Under a robot's base reducer, a pinion drives a hollow gear in grease. This part encloses them and carries the motor. 300 a year.

Datum: reducer's underside on its axis, z up.
- Reducer: Ø190 spigot; 165 × 1.5 O-ring in its underside; M6 threads 14 deep on Ø177, every 45° except toward -x.
- Gear: Ø85, z = -9 to -22; its Ø45 hub runs to z = -44 in a 45 × 58 × 7 bearing that must float, and a 45 × 55 × 7 seal. A Ø35 cable sleeve passes through.
- Motor axis at x = -60: Ø70 pilot, M5 on Ø90. Pinion Ø40, teeth 30 to 43 mm above the motor's face, end screw up to 52 mm above it; Ø42 hub in a 42 × 55 × 8 seal.
- A cable bracket hangs on two M6 at (69.5, -25.8) and (69.5, -43.8).
- Old grease must drain toward +y.
- Room: Ø222. Tooth forces stay below 0.5 kN.

Most surfaces are round about one axis, so I turn the case from 6061-T6 and mill the motor's side afterwards. The forces are small; what counts is the 60 mm between the axes.

The pinion's teeth end 80 mm from the centre, so the gear room is Ø164 and leaves 2 mm. It is 29 deep. With the motor's face 52 mm below the reducer the teeth would be level, but the pinion's end screw would reach the reducer's underside. So the face lies 53 mm below, and that sets the height: the screw stays 1 mm short of the underside, and 12 of the teeth's 13 mm mesh. The outside is Ø212, with a 3 mm rim that centres on the reducer's spigot.

Bearing and seal sit in steps below the room. The bearing's seat is 0.02 wider and 0.5 deeper than its ring, so it floats. The pinion's seal lies behind the motor's pilot.

Seven long M6 screws hold the case, since the motor takes the eighth place. The drain thread stops 7.5 mm deep and a Ø5 hole goes on, so a plug tightens in the run-out, flush with the face.

The part in CadQuery (millimetres):

```python
"""Gear case. Heights run from the reducer's seat, so its underside, the brief's datum, lies at z = -34."""

import math
import cadquery as cq

LEAD = 0.5
SLIDE, FLOAT = 0.02, 0.5  # a floating bearing's seat is so much wider and deeper than its outer ring
DRAIN_DEEP = 7.5  # a grease plug comes tight, flush with the face, in its thread's run-out; only the core hole goes on

J1_REDUCER_BODY = (190, 34)  # pilot diameter, depth below the seat
PILOT = 3  # how deep the case's rim sits over the reducer's spigot

SERVO_80_PILOT = 70
SERVO_80_SCREWS = (90, 5)  # circle, thread
MOTOR_SEAT_L = 3.5
MODULE = 1.25
PINION_TEETH = 30
GEAR_TEETH = 66
CENTRES = MODULE * (PINION_TEETH + GEAR_TEETH) / 2
J1_BORE = 40
GEAR_HUB_D = 45
PINION_HUB_D = 42
GEAR_CASE_D, GEAR_CASE_T, GEAR_ROOM_D, GEAR_ROOM = 212, 53, 164, 29
GEAR_SEAL = (45, 55, 7)
PINION_SEAL = (PINION_HUB_D, 55, 8)
GEAR_BEARING = (45, 58, 7)  # 6809

BUNDLE_CLAMP_REACH = 20.5  # from the screw to the middle of the eye
BUNDLE_CLAMP_HEIGHT = 25 / 2 + 1.5 + 0.8  # half the bore, liner, band
BASE_CLAMP = (90, 8)
PITCH = {5: 0.8, 6: 1}


def polar(radius, angle):
    return radius * math.cos(math.radians(angle)), radius * math.sin(math.radians(angle))


def circle(diameter, count, start=0):
    return [polar(diameter / 2, start + k * 360 / count) for k in range(count)]


def turn(profile, origin=(0, 0, 0)):
    """Revolves a section of (diameter, height) corners about a vertical axis through the origin."""
    points = [(d / 2, z) for d, z in profile]
    return cq.Workplane("XZ", origin=origin).polyline(points).close().revolve(360, (0, 0, 0), (0, 1, 0))


def tapped(body, spots, thread, depth):
    """A thread is drawn at its major diameter, over a drilled hole three pitches deeper."""
    core, deep = thread - PITCH[thread], depth + 3 * PITCH[thread]
    tool = turn([(0, 0), (thread, 0), (thread, -depth), (core, -depth), (core, -deep), (0, -deep - 0.3 * core)]).val()
    return body.pushPoints(spots).cutEach(lambda loc: tool.moved(loc), True)


GEAR_CASE_CIRCLE = circle(177, 8, 225)[:7]
GEAR_CASE_TOP = -J1_REDUCER_BODY[1]
GEAR_CASE_LOW, GEAR_FLOOR = GEAR_CASE_TOP - GEAR_CASE_T, GEAR_CASE_TOP - GEAR_ROOM
GEAR_CASE_RIM = GEAR_CASE_TOP + PILOT
GEAR_BEARING_LOW = GEAR_FLOOR - GEAR_BEARING[2]
GEAR_BEARING_SEAT_D, GEAR_BEARING_SEAT_LOW = GEAR_BEARING[1] + SLIDE, GEAR_BEARING_LOW - FLOAT
GEAR_SEAL_LOW = GEAR_BEARING_LOW - FLOAT - GEAR_SEAL[2] - 0.5
GEAR_CASE_OUTSIDE = [
    (GEAR_CASE_D - 2, GEAR_CASE_LOW),
    (GEAR_CASE_D, GEAR_CASE_LOW + 1),
    (GEAR_CASE_D, GEAR_CASE_RIM - LEAD),
    (GEAR_CASE_D - 2 * LEAD, GEAR_CASE_RIM),
]
GEAR_CASE_INSIDE = [
    (J1_REDUCER_BODY[0] + 2 * LEAD, GEAR_CASE_RIM),
    (J1_REDUCER_BODY[0], GEAR_CASE_RIM - LEAD),
    (J1_REDUCER_BODY[0], GEAR_CASE_TOP),
    (GEAR_ROOM_D, GEAR_CASE_TOP),
    (GEAR_ROOM_D, GEAR_FLOOR),
    (GEAR_BEARING_SEAT_D + 2, GEAR_FLOOR),
    (GEAR_BEARING_SEAT_D, GEAR_FLOOR - 1),
    (GEAR_BEARING_SEAT_D, GEAR_BEARING_SEAT_LOW),
    (GEAR_SEAL[1] + 0.6, GEAR_BEARING_SEAT_LOW),
    (GEAR_SEAL[1], GEAR_BEARING_SEAT_LOW - 0.3),
    (GEAR_SEAL[1], GEAR_SEAL_LOW),
    (GEAR_HUB_D + 3, GEAR_SEAL_LOW),
    (GEAR_HUB_D + 3, GEAR_SEAL_LOW - 3),
    (J1_BORE, GEAR_SEAL_LOW - 3),
    (J1_BORE, GEAR_CASE_LOW),
]
PINION_SEAL_END = MOTOR_SEAT_L + PINION_SEAL[2]
PINION_WAY_END = GEAR_CASE_T - GEAR_ROOM + 1
GEAR_CASE_MOTOR_SEAT = [
    (0, 0),
    (SERVO_80_PILOT + 2 * LEAD, 0),
    (SERVO_80_PILOT, LEAD),
    (SERVO_80_PILOT, MOTOR_SEAT_L),
    (PINION_SEAL[1] + 2 * LEAD, MOTOR_SEAT_L),
    (PINION_SEAL[1], MOTOR_SEAT_L + LEAD),
    (PINION_SEAL[1], PINION_SEAL_END),
    (PINION_HUB_D + 1, PINION_SEAL_END),
    (PINION_HUB_D + 1, PINION_WAY_END),
    (0, PINION_WAY_END),
]
GEAR_CASE_MOTOR_SCREWS = [(x - CENTRES, y) for x, y in circle(SERVO_80_SCREWS[0], 4, 45)]
GEAR_CASE_DRAIN = [(0, -70)]  # toward +y: the face looks down, which turns its y over
LOOP_BRACKET_X, LOOP_BRACKET_Y = BASE_CLAMP[0] - BUNDLE_CLAMP_REACH, BASE_CLAMP[1] - BUNDLE_CLAMP_HEIGHT
GEAR_CASE_BRACKET_SCREWS = [(LOOP_BRACKET_X, z - LOOP_BRACKET_Y) for z in (19, 37)]

underside = cq.Workplane(cq.Plane(origin=(0, 0, GEAR_CASE_LOW), xDir=(1, 0, 0), normal=(0, 0, -1)))

case = turn(GEAR_CASE_OUTSIDE + GEAR_CASE_INSIDE)
case = case.cut(turn(GEAR_CASE_MOTOR_SEAT, (-CENTRES, 0, GEAR_CASE_LOW)))
case = (
    case.copyWorkplane(underside)
    .pushPoints(GEAR_CASE_CIRCLE)
    .cboreHole(6.6, 11, 6.5, GEAR_CASE_T + 1)
    .pushPoints(GEAR_CASE_DRAIN)
    .cboreHole(5, 6, DRAIN_DEEP, GEAR_CASE_T - GEAR_ROOM + 2)
)
case = tapped(case, GEAR_CASE_MOTOR_SCREWS, SERVO_80_SCREWS[1], 10)
case = tapped(case, GEAR_CASE_BRACKET_SCREWS, 6, 15)

result = case
```
